- Closes the top of a steering motor's housing on a robot's corner.
- Datum: the steering axis, and the housing's rim as height 0.
- Housing: 60 mm wide, with a flat inner face 42 mm inboard and a round outer end, radius 30 mm, about a centre 2 mm inboard.
- Motor: 28.5 mm wide, from 39.3 mm inboard to 7.3 mm outboard. It stands 10 mm above the rim.
- Four long M3 screws pass down through this part and hold the housing too: at 38 mm inboard, ±25, and at 17 mm outboard, ±17.5. Their heads should not stand out.
- Three 1.5 mm wires leave at the outer end, arch over the wheel's arm and move with it.
- A deck passes 0.4 mm from the inner face, so nothing may project there.
- Dry rooms, touched by hand. Number a year: 20.

The motor sets the height. The lid is 12 mm tall with a 1.8 mm roof, which leaves 0.2 mm above the case. Its outline follows the housing exactly, so the inner face stays clear of the deck.

PLA is enough for a cover, but the screws also clamp the housing below. They need a solid path, so each runs through an 8 mm post. The counterbores are 5 mm deep, which sinks the 3 mm heads by 2 mm and leaves 7 mm of post under them. Elsewhere the walls are 2.4 mm.

The wires leave through a notch at the outer end, 14 mm wide. It cuts the top 6 mm of the wall and the roof beside it, so they can rise straight into their arch.

It is printed on its top, and the upper edge is rounded by 2 mm for the hands.

CAD program (CadQuery, mm):

```python
"""Lid. x runs outboard from the steering axis, and the housing's rim lies at z = 82."""

import math
import cadquery as cq

STEER_X = 135
WALL = 2.4
M3_HOLE = 3.4
M3_SINK = 6
LID_Z = 82
TOP_Z = 94
PAD_X = 93
POST_X = 97
BAND, ROUND_U = 60, -2  # width of housing and lid, and the centre of their round end
POST_V, POST_D = 25, 8
HOUSING_U = PAD_X - STEER_X
POSTS_INNER = [(POST_X - STEER_X, s * POST_V) for s in (-1, 1)]
POSTS_OUTER = [(17, s * 17.5) for s in (-1, 1)]
LID_SINK = 5
LID_ROOF = 1.8
LID_NOTCH_W, LID_NOTCH_U, LID_NOTCH_Z = 14, 17, 88


def round_end(inner_u, inset=0):
    """Outline of housing and lid: round at the outer end, square at the inner."""
    u, v = inner_u + inset, BAND / 2 - inset
    return (
        cq.Sketch()
        .segment((u, -v), (ROUND_U, -v))
        .arc((ROUND_U + v, 0), (ROUND_U, v))
        .segment((u, v))
        .close()
        .assemble()
    )


def housing_room():
    """The inside of housing and lid, which passes round the four screw posts"""
    posts = POSTS_INNER + POSTS_OUTER
    return (
        round_end(HOUSING_U, WALL)
        .push(posts)
        .circle(POST_D / 2, mode="s")
        .reset()
        .clean()
        .vertices()
        .filter(lambda v: min(math.dist((v.X, v.Y), post) for post in posts) < POST_D)
        .fillet(0.8)
        .reset()
    )


def make_lid():
    posts = POSTS_INNER + POSTS_OUTER
    rim = cq.Workplane("XY", origin=(0, 0, LID_Z))
    room = rim.placeSketch(housing_room()).extrude(TOP_Z - LID_Z - LID_ROOF)
    notch = cq.Workplane("XY", origin=(LID_NOTCH_U, 0, LID_NOTCH_Z)).box(
        BAND / 2 - LID_NOTCH_U, LID_NOTCH_W, TOP_Z - LID_NOTCH_Z, centered=(False, True, False)
    )
    return (
        rim.placeSketch(round_end(HOUSING_U))
        .extrude(TOP_Z - LID_Z)
        .faces(">Z")
        .edges()
        .fillet(2)
        .cut(room)
        .faces(">Z")
        .workplane(origin=(0, 0, TOP_Z))
        .pushPoints(posts)
        .cboreHole(M3_HOLE, M3_SINK, LID_SINK)
        .cut(notch)  # the wheel's cable leaves here
    )


result = make_lid()
```
